- A removable lid over a spray drone's electronics. It keeps out rain, spray and rinsing water, in full sun.
- Datum: the craft's upright axis; z = 0 in the arms' plane.
- The body's rim is a flat ledge at z = 18. Its outline runs through (158, 30), (128, 54), (110, 119) and (44, 157), mirrored in both axes, with 6 mm corner radii.
- A lip stands on the rim, 2.5 mm inside that outline, up to z = 23.
- A 1.6 mm gasket lies on the ledge and wants about a quarter of squeeze.
- Six posts with M3 threads stand at radius 148, every 60 degrees from +x. Their tops are at z = 30.5.
- Highest thing inside: a cable trestle up to z = 64, at y = 72 to 80 and within 17 mm of the middle.
- Opened for service with a hex key. 3,000 a year.

Sun rules out most cheap plastics unless they are painted. ASA keeps its colour and toughness outdoors, so the lid is moulded in ASA with a 2 mm wall, in a mould that simply opens and shuts and parts at the skirt.

The skirt ends at z = 19.2, which leaves 1.2 mm for the 1.6 mm gasket. Six wells reach down to the posts, and their 2 mm floors seat there. The posts therefore set the squeeze, but only if the screws are tightened gently. Round its slot a floor rests on just 7 mm² of a 5 mm hexagonal post, and ASA yields at about 45 MPa: that is 310 N, or 0.19 N m on an M3 screw. A heavy hand reaches 1 N m, which would sink the post into the floor and crush the gasket after all. The screws get 0.15 N m beyond their running drag, which is 250 N each.

The holes in the wells are slots, 4.8 x 3.6 mm, that point to the middle. They let the lid shrink after moulding and grow in the sun. The skirt is thinned to 1.5 mm inside, for 1 mm of room round the body's lip.

Left open, the six wells would leak. Water would stand in them, and the slots would lead it inside the gasket: a 5.5 mm screw head does not seal them, and with the screw at one end of its slot, 0.55 mm lies open at the other. So each well gets a soft silicone plug, 8 mm across and 7 mm long, pressed into its 7.5 mm bore down to the screw's head. It stands 1 mm proud in the two deeper wells, at 240 and 300 degrees, and nearly 4 mm in the others, so that it can be pulled for service. Six plugs come with each lid, and go in once the screws are tight.

The top is a crowned ridge with domed panels. The curves stiffen the thin wall and shed water, and the ridge clears the cable trestle.

CAD program (CadQuery, mm):

```python
"""Canopy."""

import math
import cadquery as cq

DRAFT = 1
M3_CLEAR = 3.4
ARM_COUNT = 6
ARM_H = 31
CANOPY_SCREW_R = 148
QUARTER = [(158, 30), (128, 54), (110, 119), (44, 157)]
CORNER_R = 6
LIP_TOP = 23
FRAME_Z = ARM_H / 2
POST_L = 15
CANOPY_SEAT = FRAME_Z + POST_L
CANOPY_WALL = 2
SKIRT_T = 1.5
SKIRT_Z = 19.2
WELL_D = 7.6  # a soft silicone plug, 8 mm across, shuts each well above its screw
CREASE_R = 2.5
RIM_R = 2
RIDGE_TOP, RIDGE_R, RIDGE_HALF, FLANK_DROP, FLANK_Y = 77, 375, 57.5, 327, -8
BRIM, REAR_PANEL, WING = (55, 680), (69.5, 350), (76.5, 330)  # apex and radius of each dome


def upright_box(w, h, start, end, x=0):
    return cq.Workplane("XY", origin=(x, 0, start)).box(w, h, end - start, centered=(True, True, False))


def plan(inset=0):
    """The body's outline from above, moved inward."""
    half = [(x, -y) for x, y in QUARTER[::-1]] + QUARTER
    corners = half + [(-x, -y) for x, y in half]
    face = cq.Face.makeFromWires(cq.Wire.makePolygon([cq.Vector(x, y, 0) for x, y in corners], close=True))
    wire = face.fillet2D(CORNER_R, face.Vertices()).outerWire()
    return wire.offset2D(-inset)[0] if inset else wire


def raised_plan(inset, start, end, draft=DRAFT):
    """Extrudes the body's outline from one level up to another; it narrows on the way by the draft."""
    wire = plan(inset).moved(cq.Location(cq.Vector(0, 0, start)))
    return cq.Workplane("XY").add(wire).toPending().extrude(end - start, taper=draft)


def at_screws(solid, z):
    """Copies of a solid, one at each screw, turned with its arm."""
    return (
        cq.Workplane("XY", origin=(0, 0, z))
        .polarArray(CANOPY_SCREW_R, 0, 360, ARM_COUNT)
        .eachpoint(lambda loc: solid.moved(loc))
    )


def wells(d, top, floor, draft=DRAFT):
    """A round plug above each screw; it narrows downward by the draft."""
    depth = top - floor
    return at_screws(cq.Solid.makeCone(d / 2 - depth * math.tan(math.radians(draft)), d / 2, depth), floor)


def step_plane(a, b, slope, inset):
    """The flank below the edge a to b; it falls away to the right of that edge."""
    a, b = cq.Vector(*a), cq.Vector(*b)
    along = (b - a).normalized()
    out = along.cross(cq.Vector(0, 0, 1)).normalized()
    normal = out * math.sin(math.radians(slope)) + out.cross(along) * math.cos(math.radians(slope))
    return cq.Plane(a - normal * inset, along, normal)


def ball(centre, radius):
    """A sphere whose poles and seam lie far from the canopy."""
    return cq.Workplane(cq.Plane(centre, (0, 0, -1), (0, 1, 0))).sphere(radius)


def sloping(face):
    return face.normalAt().z > 0.1


def drafted(face):
    return 0.01 < face.normalAt().z < 0.03


def shared_edges(body, kind, other):
    """The edges where a face of one kind meets a face of the other."""
    faces = [(kind(face), other(face), face.Edges()) for face in body.faces().vals()]

    def shared(edge):
        sides = [(k, o) for k, o, edges in faces if any(edge.isSame(e) for e in edges)]
        if len(sides) != 2:
            return False
        (k1, o1), (k2, o2) = sides
        return (k1 and o2) or (k2 and o1)

    return body.edges().filter(shared)


def canopy_panel(dome, edges, inset):
    """A raised panel on the +x side: a dome that ends in sloping flanks."""
    apex, radius = dome
    panel = upright_box(130, 340, 25, 90, x=95).intersect(ball((0, 0, apex - radius), radius - inset))
    for a, b in edges:
        above = cq.Workplane(step_plane(a, b, 52, inset)).box(800, 800, 400, centered=(True, True, False))
        panel = panel.cut(above)
    if not inset:
        panel = shared_edges(panel, sloping, sloping).fillet(CREASE_R)
    return panel


def canopy_block(block, inset, set_back=0, at_rim=True):
    """A block cut to the body's outline; outside, its rim is rounded."""
    cut = block.intersect(raised_plan(inset or set_back, SKIRT_Z - (1 if inset else 0), 90))
    if at_rim and not inset:
        cut = shared_edges(cut, sloping, drafted).fillet(RIM_R)
    return cut


def canopy_form(inset):
    """The canopy as a solid, all its faces moved inward."""
    wing_corner, notch_out, notch_in = (117.5, -32, 54), (115, 33, 48), (97.5, 47, 52.5)
    ridge = (
        cq.Workplane(cq.Plane((0, 0, RIDGE_TOP - RIDGE_R), (0, 0, -1), (1, 0, 0)))
        .cylinder(220, RIDGE_R - inset)
        .intersect(upright_box(230, 340, 25, 90))
    )
    for side in (1, -1):
        centre = (side * (RIDGE_HALF - FLANK_DROP), FLANK_Y, RIDGE_TOP - FLANK_DROP)
        ridge = ridge.intersect(ball(centre, FLANK_DROP * math.sqrt(2) - inset))
    if not inset:
        ridge = ridge.edges().filter(lambda edge: edge.Center().z > 50).fillet(CREASE_R)
    brim = upright_box(340, 340, SKIRT_Z - 2, 90).intersect(ball((0, 0, BRIM[0] - BRIM[1]), BRIM[1] - inset))
    wing = canopy_panel(WING, [((113, -100, 42), wing_corner), (wing_corner, (65, 4, 70))], inset)
    middle = canopy_panel(
        REAR_PANEL,
        [
            ((40, -70, 60), (100, -70, 48)),
            ((100, -70, 48), (117, -45, 47)),
            ((117, -45, 47), notch_out),
            (notch_out, notch_in),
        ],
        inset,
    )
    rear = canopy_panel(REAR_PANEL, [((60, 0, 60), (100, 10, 55)), (notch_in, (80.5, 132, 36))], inset)
    form = canopy_block(brim, inset).union(canopy_block(ridge, inset, 0.1))
    for panel in (
        canopy_block(wing, inset, 0.2),
        canopy_block(middle, inset, 0.3, at_rim=False),
        canopy_block(rear, inset, 0.2),
    ):
        form = form.union(panel).union(panel.mirror("YZ"))
    return form


def make_canopy():
    """The skirt is rebated to leave 1 mm round the body's lip, and the screws' holes are slots toward the middle."""
    room = (
        canopy_form(CANOPY_WALL)
        .union(raised_plan(SKIRT_T, SKIRT_Z, LIP_TOP + 1, 2))
        .cut(wells(WELL_D + 3.6, 55, CANOPY_SEAT))
    )
    slot = upright_box(M3_CLEAR + 1.4, M3_CLEAR + 0.2, 0, 2).edges("|Z").fillet(M3_CLEAR / 2)
    return (
        canopy_form(0)
        .cut(room)
        .cut(wells(WELL_D + 0.3, 55, CANOPY_SEAT + 2, 0.6))
        .cut(at_screws(slot.val(), CANOPY_SEAT))
    )


result = make_canopy()
```
